A levelling link of a robot arm swings on two tapered roller bearings, on a fixed shaft. This part keeps their inner rings apart while a locknut clamps the whole stack.

- Shaft: 79.98 mm in diameter.
- The inner rings' facing sides are 68 mm apart.
- Stay within 100 mm in diameter, clear of the rollers.
- The locknut presses with up to 60 kN.
- Shims under the bearing covers set the preload, and can make up 1 mm either way.
- It runs in grease, and no seal touches it.
- 60 a year.

A plain ring is enough; what matters is that its ends are square, or the nut would tilt the inner rings. It is turned from C45 tube, with outside, bore and one end cut in one chucking. The ring is then turned round, seated on that end in soft jaws, and the other end is faced parallel to it within 0.02 mm.

The bore is 80 mm, a slide fit on the shaft, and the length 68 mm. The shims make up for errors of length, so ordinary turning accuracy will do and nothing is ground.

The outside is 89.96 mm, which gives a wall of 5 mm and stays well inside the room. All edges have 0.5 mm chamfers, but the inner rings' corners are rounded by at least 1.5 mm and by up to 2.3 mm, so contact may begin only at a diameter of 84.6 mm, and each end then bears on about 590 mm². Under 60 kN that is about 100 MPa, still a low pressure for C45 and for a bearing ring.

The part in CadQuery (millimetres):

```python
"""Triangle spacer."""

import cadquery as cq

EDGE = 0.5
PLAY = 0.04  # off the shaft of a slip fit
TRIANGLE_Z = 296
TRIANGLE_HUB = 134
SHORT_BOSS = 52
LARGE_BORE, LARGE_WIDTH, LARGE_SLEEVE, LARGE_SPIGOT = 80, 29, 90, 4  # 32016, KM15

HUB_OUT, HUB_IN = SHORT_BOSS / 2, TRIANGLE_HUB - SHORT_BOSS / 2
TRIANGLE_CONES = (TRIANGLE_Z - HUB_IN + LARGE_SPIGOT, TRIANGLE_Z + HUB_OUT - LARGE_SPIGOT)
length = TRIANGLE_CONES[1] - TRIANGLE_CONES[0] - 2 * LARGE_WIDTH

result = (
    cq.Workplane("XY")
    .circle((LARGE_SLEEVE - PLAY) / 2)
    .circle(LARGE_BORE / 2)
    .extrude(length)
    .faces("|Z")
    .edges()
    .chamfer(EDGE)
)
```
